This roller presses solder wire against a driven roller. It runs freely on a 5 mm shoulder screw carried by a sprung lever.

Measure along the screw from its seat on the lever; the screw's head stands at 12 mm. A gear, 3 mm wide with a 10 mm bore, is pressed onto your roller and must lie from 0.2 to 3.2 mm. It meshes one to one with the driven roller's gear, whose tips are 21.3 mm in diameter. The driven roller's axis is 19 mm away when the lever is closed. Its tread is 18.6 mm in diameter and lies from 4.2 to 10.2 mm. The wire, 0.6 to 1.2 mm thick, runs at 8.2 mm. The rollers must not touch when there is no wire.

Pinch force is 20 N, speed about 53 rpm, with flux dust around. 300 a year.

With gears of one to one, both treads must move at the same speed, so this one is also 18.6 mm in diameter. On 19 mm centres that leaves a gap of 0.4 mm: the rollers never touch, yet grip 0.6 mm wire. The tread is 6 mm wide, facing the driven one.

The gear's seat is 10.04 mm in diameter, a 0.04 mm press. Next to it I turn a 1 mm wide relief, 16 mm in diameter. The other gear's tips come within 8.35 mm of this axis, and the relief stays 0.35 mm clear of them.

The bore is 5.05 mm, and the 11.5 mm length leaves 0.5 mm of end play. Bearing pressure is 20 / (5 x 11.5) = 0.35 N/mm², so the roller runs on the screw without a bearing. C45, nickelled, resists wear and flux. Seat, tread and bore are turned in one set-up to run true.

CAD program (build123d, mm):

```python
"""Pinch roller."""

from build123d import *

ROLLER_D = 18.6
GEAR_W = 3
ROLLER_RELIEF = (16, 1)


def outline(corners):
    """A sketch through corners (a, b), or (a, b, radius) where they are rounded."""
    with BuildSketch(mode=Mode.PRIVATE) as sketch:
        Polygon(*[c[:2] for c in corners], align=None)
        for a, b, radius in (c for c in corners if len(c) == 3):
            fillet(sketch.vertices().sort_by_distance((a, b, 0))[0], radius)
    return sketch.sketch


def turned(corners, mode=Mode.ADD):
    """Revolves a half section (radius, z) about z."""
    revolve(Plane.XZ * outline(corners), Axis.Z, mode=mode)


def roller(bore_d, end):
    """A feed roller along z, toward the screw's head; the screw's seat on the lever is at z = 0.3. The gear is pressed on its hub."""
    r, neck, gear, rim = ROLLER_D / 2, ROLLER_RELIEF[0] / 2, 0.5 + GEAR_W, 0.5 + GEAR_W + ROLLER_RELIEF[1]
    turned([(bore_d / 2, 0.5), (4.7, 0.5), (5.02, 0.8), (5.02, gear), (neck, gear), (neck, rim), (r, rim), (r, 10.5), (6, 10.5), (6, end - 0.5), (5.5, end), (bore_d / 2, end)])


with BuildPart() as wheel:
    roller(5.05, 12)

result = wheel.part
```
